This part closes the motor room of a robot joint, carries the motor shaft's rear bearing and a 1 Nm brake, and is the base for the electronics; three joints an arm make 3,000 a year. From its seat in the housing (68 mm bore below, 79 mm recess above, four M2.5 threads on a 74 mm circle at 25°, 116°, 198° and 303°), with heights counted toward the cap and angles anticlockwise as seen from it, the 37 x 7 mm bearing lies from -4.5 to +2.5 with a 1 mm spring washer above it, the rotor ends at -5.5, and the winding reaches -2 and leaves 43 mm free inside. Above stand the brake (three M2.5 on a 50.6 mm circle at 40°, 160° and 280°), five M2.5 pillars on a 66 mm circle at 34°, 160°, 180°, 293° and 340°, and four on a 74 mm circle at 45°, 147°, 215° and 315°; a 16 mm row of wires rises at the rim at 0°, nine motor leads 30 mm out at 90°, and two thin leads at 270°.

The bearing has to run true with the motor, so the part is turned from 6061, then drilled and milled. A 1.5 mm pilot, 67.96 mm across, centres it in the housing.

The bearing's hub hangs down inside the winding. At 41.6 mm it clears the 43 mm opening by 0.7 mm all round, and the joint is shorter than with the bearing behind the winding. The outer ring is a sliding fit, so the spring washer can push it, and the pocket's floor at +3.5 backs that spring.

The plate is 5 mm thick at the rim and 6.5 mm within the pilot, which gives the twelve M2.5 threads for brake and pillars at least two diameters. Three open notches in the rim, 18, 24 and 8 mm wide, pass the harness and leads. Because they're open, the plate comes off without threading wires through holes.

The part in build123d (millimetres):

```python
"""Large brake plate. z = 0 is the joint's seam, and z rises toward the cap; the plate's seat in the housing lies at z = 71.5."""

import math
from build123d import *

LEAD_IN = 0.5             # chamfer at bores, spigots and shaft ends
EDGE = 0.3                # chamfer at thin rims
PILOT_PLAY = 0.02         # off the radius of a spigot
RACE_GRIP = 0.005         # onto the radius of a shaft under a bearing, and of the bore in which a bearing floats
CLEARANCE = {2: 2.4, 2.5: 2.9, 3: 3.4, 4: 4.5, 5: 5.5, 6: 6.6}
RING_WIDTH = 2.2          # bright ring beside each seam
SEAM_GAP = 0.2            # band to housing
X_GLAND = 1.55
SEAL_STOP = 0.8
PRESSURE_RING = 2
PLATE_ANGLES, BOARD_ANGLES = (25, 116, 198, 303), (34, 180, 293)
BRAKE_ANGLES = (40, 160, 280)
MOTOR_LEAD_ANGLE, BRAKE_LEAD_ANGLE = 90, 270
SMALL_SCREW = 2.5
GEAR_SCREW = 3
WAVE_SCREW = 2
WAY_ROUND = 3.5
SPRING_ROOM, STATOR_STOP, PILOT_LENGTH, TUBE_GRIP = 1, 0.7, 1.5, 5
RING_HUB = 3.4
RING_GAP = 0.4
READ_HEAD = 1
BRIDGE = 3
BOARD = 1.6
BOARD_NOTCH = 3.2
PLUG_GRIP = 2
PLUG_NOSE = 3
WIRE_GAP = 0.25
ROW_HALF = 2


class Connector:
    """A latched plug and its socket."""

    def __init__(self, family, poles):
        self.series, self.pitch, self.thick, ends, self.length, self.amps = family
        self.family, self.poles, self.span = family, poles, (poles - 1) * self.pitch
        self.wide, self.mated = self.span + ends, self.length + PLUG_GRIP

    def pole(self, k):
        return k * self.pitch - self.span / 2


POWER, DATA, SIGNAL = ("Pico-Lock", 2, 2, 6, 7, 5), ("Pico-Lock", 1.5, 2, 5.3, 6, 3), ("Pico-Clasp", 1, 3.1, 3, 4.8, 2)
CONNECTORS = {"Large bus": Connector(POWER, 6), "Large motor": Connector(POWER, 10), "Small bus": Connector(POWER, 4), "Small motor": Connector(POWER, 6),
              "Link": Connector(DATA, 4), "Brake": Connector(DATA, 5), "Hand": Connector(SIGNAL, 6), "Gripper": Connector(SIGNAL, 8),
              "Serial": Connector(SIGNAL, 5), "Light": Connector(SIGNAL, 4), "Strip": Connector(SIGNAL, 7), "Button": Connector(SIGNAL, 2)}


class Lead:
    """One wire of the harness, and the plug that it ends in."""

    def __init__(self, d, colour, plug):
        self.d, self.colour, self.plug = d, colour, plug


class Row:
    """Wires side by side, as an oval bush holds them."""

    def __init__(self, *wires):
        self.wires, self.width = wires, sum(wire.d + WIRE_GAP for wire in wires)
        self.centres = self.width - ROW_HALF      # of the bush's round ends
        self.y = {wire: sum(other.d + WIRE_GAP for other in wires[:k]) + (wire.d + WIRE_GAP - self.width) / 2 for k, wire in enumerate(wires)}


CAN, RAILS, USB = Lead(1.6, "blue", "Link"), Lead(1.6, "orange", "Link"), Lead(2, "grey", None)
PLUS, MINUS = ([Lead(1.4, colour, "bus") for _ in range(3)] for colour in ("red", "black"))


class Size:
    """One size of joint. Its z runs from the seam toward the cap, its x toward the port."""

    def __init__(self, **sizes):
        self.__dict__.update(sizes)
        self.rim = self.band + SEAM_GAP                      # the housing begins
        self.lip = self.bore - 0.3                           # the mating lip runs inside the housing's rim
        self.hollow = self.spigot - 2.5                      # cored bore behind a lip
        self.seam_angles, self.gear_angles, self.output_angles = ([(k + 0.5) * 360 / count for k in range(count)] for count in (self.seams, self.gears, self.outputs))
        self.seam_z = self.band / 2                          # screws and key lie under the band
        self.key_floor = self.seam_z - self.key[0] / 2 - EDGE
        self.sleeve, self.roller_seat = self.roller[0] / 2, self.roller[1] / 2
        self.inner_thread, self.outer_thread = self.sleeve - 0.5, self.bore + 0.5
        self.chamber = self.roller_seat - self.land - 0.5    # the shoulder behind the output bearing
        self.nut_z = self.lip_end + 0.5
        self.roller_z = self.nut_z + self.nut
        self.roller_end = self.roller_z + self.roller[2]
        self.sleeve_end = self.roller_end + self.nut
        self.nut_bore, self.nut_step = self.sleeve + self.land + EDGE, self.roller_z - 0.6
        self.x_root, self.x_z = self.nut_bore - X_GLAND, (self.nut_z + self.nut_step) / 2      # the X-ring's groove
        self.gear_z = self.sleeve_end + 0.5 + GEAR_SCREW     # face of the rigid ring
        self.boss_z = self.gear_z - self.cup                 # face of the flexspline's boss
        self.clamp_z = self.boss_z + self.boss_width
        self.clamp_end = self.clamp_z + self.clamp
        self.output_seat = self.output_screw[0] - RING_WIDTH
        self.heads_z = self.output_seat - PRESSURE_RING      # under the heads of the output screws
        self.mouth_z = self.heads_z - self.output_screw[0]
        self.gear_pin_z = self.output_seat + 0.4
        self.web_z = self.gear_z + self.rigid_width
        self.web_back = self.web_z + self.web
        self.plate_z = self.web_z + self.pilot_length
        self.plate_nose = self.web_z + 0.5
        self.plate_groove = self.plate_z + 1.1
        self.shaft_seal_z = self.plate_nose + SEAL_STOP
        self.front_bearing_z = self.shaft_seal_z + self.shaft_seal[2] + 0.2
        self.collar_z = self.front_bearing_z + self.front_bearing[2]
        self.stack_z = self.web_back + 1 + self.end_turns
        self.stack_end = self.stack_z + self.stack
        self.deck = self.stack_end + self.end_turns + 2      # seat of the brake plate
        self.brake_z = self.deck + self.brake_plate
        self.spring_z = self.brake_z - 1.5 - SPRING_ROOM
        self.rear_bearing_z = self.spring_z - self.rear_bearing[2]
        self.brake_end = self.brake_z + self.brake
        self.wave_z = self.gear_z - EDGE
        self.shaft_z = self.wave_z + 3
        self.tube_seal_z = self.wave_z - WAVE_SCREW - EDGE - self.tube_seal[2]      # clear of the generator's screws
        self.encoder_z = self.brake_end + RING_GAP
        self.shaft_end = self.encoder_z + RING_HUB
        self.output_ring_z = self.shaft_end + RING_GAP
        self.head_z = self.output_ring_z + RING_HUB + RING_GAP
        self.bridge_z = self.head_z + READ_HEAD
        self.bridge_angles = (self.bridge_angle, self.bridge_angle + 180)
        self.head_circle = self.tube_bearing[1] / 2 + 5
        self.tube_bore, self.tube_seat = self.tube - 1, self.tube - 0.25
        self.tube_z, self.tube_end = self.clamp_end - TUBE_GRIP, self.bridge_z + BRIDGE + EDGE
        self.board_z = self.bridge_z + BRIDGE + 2
        self.board_top = self.board_z + BOARD
        self.channel_floor = self.stator + 2.4
        self.riser_x = self.bore - 4.2                       # where the cables climb from the port
        self.bus, self.motor = CONNECTORS[self.name + " bus"], CONNECTORS[self.name + " motor"]
        self.wires = (*PLUS[:self.leads], *MINUS[:self.leads], USB, CAN, RAILS)
        self.row = Row(*self.wires)
        self.rim_plug = self.board_r - BOARD_NOTCH - 1.4     # backs of the motor's and the brake's plug


LARGE = Size(
    name="Large", skin=42, seam=41.8, port=41.5, cowl=1.1, band=5.6,
    cap_top=59.5, cap_slope=4.5, cap_r=41.1, cap_round=3.2, cap_wall=1.8, step=39.5, step_slope=20.5,
    skirt=31, skirt_slope=24, skirt_r=45.1, skirt_wall=1.3, cap_circle=37, cap_seats=(56.5, 52.5), cap_angles=(45, 147, 215, 315),
    bore=39.5, spigot=36, lip_end=8, screw=3, seams=16, seam_screw=8, key=(3, 8),
    roller=(60, 76, 8), roller_kn=(5.7, 8.7), roller_edge=0.3, land=2, nut=4,
    gear=20, ratio=120, gear_nm=(64, 113), pitch=25.5, cup=21.5, boss=16, boss_width=3, clamp=7,
    rigid=35, rigid_width=7.5, pilot=27, pilot_length=3, gears=16, gear_circle=31, gear_screw=14, web=8,
    outputs=8, output_circle=12, output_screw=(5, 16), pin_circle=13.5, preload=150,
    shaft_seal=(25, 32, 3), tube_seal=(16, 26, 4), x_ring=60.05, seam_o_ring=70, plate_o_ring=52,
    stator=34, stator_bore=20.5, stack=17, end_turns=4, rotor_seat=13.5, collar=14.3, motor_nm=0.8, motor_amps=15,
    front_bearing=(25, 37, 7), rear_bearing=(25, 37, 7), tube_bearing=(15, 21, 4),
    shaft_bore=8.5, tube=8, wave_circle=10.5, brake_seat=12.3, brake_flats=22.6, encoder_seat=11,
    brake_plate=5, brake=12, brake_r=28, brake_circle=25.3, brake_screw=18, brake_nm=1, brake_watts=7.2,
    encoder=19.5, bridge_angle=160, header_at=(19, 3), board_r=37.5, board_bore=6.5, board_circle=33, lead_circle=30.2,
    leads=3, bundle=3, channel=18)
UP, DOWN = (Align.CENTER, Align.CENTER, Align.MIN), (Align.CENTER, Align.CENTER, Align.MAX)


def chamfered(corners):
    """Corners (r, z) or (r, z, chamfer) as plain points."""
    points = []
    for k, (r, z, *chamfer) in enumerate(corners):
        for other in (corners[k - 1], corners[(k + 1) % len(corners)]) if chamfer else ():
            share = chamfer[0] / math.dist((r, z), other[:2])
            points.append((r + (other[0] - r) * share, z + (other[1] - z) * share))
        points += [] if chamfer else [(r, z)]
    return points


def half_section(*corners):
    points = chamfered(corners)
    area = sum(a[0] * b[1] - a[1] * b[0] for a, b in zip(points, points[1:] + points[:1]))
    with BuildSketch(Plane.XZ) as sketch:
        Polygon(*(points if area > 0 else points[::-1]), align=None)
    return sketch.sketch


def axial(radius, angles, z, turn=Location()):
    return [Rot(0, 0, angle) * Pos(radius, 0, z) * turn for angle in angles]


def drill(places, diameter, depth):
    with Locations(*places):
        Cylinder(diameter / 2, depth, align=DOWN, mode=Mode.SUBTRACT)


def brake_plate_outside(size):
    rim, pilot, hub = size.bore - 0.15, size.stator - PILOT_PLAY, size.rear_bearing[1] / 2 + 2.3
    return [(rim, size.brake_z), (rim, size.deck), (pilot, size.deck), (pilot, size.deck - PILOT_LENGTH, EDGE),
            (hub, size.deck - PILOT_LENGTH), (hub, size.rear_bearing_z, EDGE)]


def brake_plate_inside(size):
    bearing, bore, floor = size.rear_bearing[1] / 2 + RACE_GRIP, size.rear_bearing[0] / 2 + 1.5, size.spring_z + SPRING_ROOM
    return [(bearing, size.rear_bearing_z, LEAD_IN), (bearing, floor), (bore, floor), (bore, size.brake_z)]


def brake_plate_threads(size):
    return [(size.cap_circle, size.cap_angles), (size.board_circle, BOARD_ANGLES + size.bridge_angles), (size.brake_circle, BRAKE_ANGLES)]


def brake_plate_ways(size):
    """Angle, floor and width of the open notches for the harness, the motor's leads and its thermistor's."""
    return [(0, size.stator + STATOR_STOP, size.channel), (MOTOR_LEAD_ANGLE, size.lead_circle - 1.4, size.motor.span + 6), (BRAKE_LEAD_ANGLE, size.lead_circle - 1.4, 8)]


def plug_nose(thick, wide, length):
    with BuildSketch(Plane.XY.offset(length)) as nose:
        Rectangle(thick - 0.8, wide - 1.8)
        with Locations((0.4 - thick / 2, wide / 8)):
            Rectangle(0.4, 0.8)      # key
    return nose.sketch


def plug(thick, wide, length):
    with BuildPart() as part:
        extrude(plug_nose(thick, wide, length), amount=-PLUG_NOSE)
        with Locations((0, 0, length)):
            Box(thick - 0.2, wide - 1.4, PLUG_GRIP, align=UP)
    return part.part


size = LARGE

depth = size.brake_plate + PILOT_LENGTH
with BuildPart() as plate:
    revolve(half_section(*brake_plate_outside(size), *brake_plate_inside(size)), Axis.Z)
    drill(axial(size.cap_circle, PLATE_ANGLES, size.brake_z), CLEARANCE[SMALL_SCREW], depth)
    for circle, angles in brake_plate_threads(size):
        drill(axial(circle, angles, size.brake_z), SMALL_SCREW, depth)
    with BuildSketch(Plane.XY.offset(size.brake_z)):
        for angle, floor, width in brake_plate_ways(size):
            with PolarLocations(floor + 10, 1, angle):
                RectangleRounded(20, width, WAY_ROUND)
    extrude(amount=-depth, mode=Mode.SUBTRACT)

result = plate.part
```
